The radio antenna of a rover is a flat disc, 76 mm across and 28 mm high, that has to look over the tyres from a post on the deck. Its full width begins 10 mm above its seat, and the tyre tops lie 90 mm above the post's footing, which is the datum; an M8 stud 16 mm long points down from the antenna's centre, and an M8 screw rises 17 mm from the footing on the same axis. A cable socket hangs under the antenna and comes within 20 mm of the axis, a branch may push on the disc with 150 N, rain is usual, and two posts a year are enough.

Height comes first. A post of 82 mm puts the disc's full width at 92 mm, just over the tyre tops at 90, and anything taller would only lengthen the lever.

The post is 30 mm round bar in 6061-T6, faced and tapped at both ends. Round stock needs no turning on its length, and its 15 mm radius leaves 5 mm beside the cable socket.

A push of 150 N at the disc's mid-height, 96 mm up, makes 14.4 N m at the foot. That bends the bar by under 6 MPa. Tipping about the bar's edge, it pulls the M8 screw with 14.4 / 0.015 = 960 N, which is light for that size.

Both threads are M8 and 22 mm deep, so stud and screw bottom on nothing and the post fits either way up.

The model, in CadQuery:

```python
"""Puck stalk."""

import cadquery as cq

PITCH = {3: 0.5, 4: 0.7, 5: 0.8, 6: 1, 8: 1.25, 10: 1.5, 16: 2}
CORE = {3: 2.5, 4: 3.3, 5: 4.2, 6: 5, 8: 6.8, 10: 8.5}
PUCK_STALK_L = 82
PUCK_STALK_D = 30
PROFILE_THREAD = 22


def blind_threads(body, size, depth, ends):
    """Tapped so deep, and drilled three pitches deeper."""
    for end in ends:
        body = body.faces(end).workplane().hole(size, depth)
        body = body.faces(end).workplane().hole(CORE[size], depth + 3 * PITCH[size])
    return body


stalk = (
    cq.Workplane("XY")
    .circle(PUCK_STALK_D / 2)
    .extrude(PUCK_STALK_L)
    .faces("<Z or >Z")
    .edges()
    .chamfer(0.5)
)
stalk = blind_threads(stalk, 8, PROFILE_THREAD, ["<Z", ">Z"])

result = stalk
```
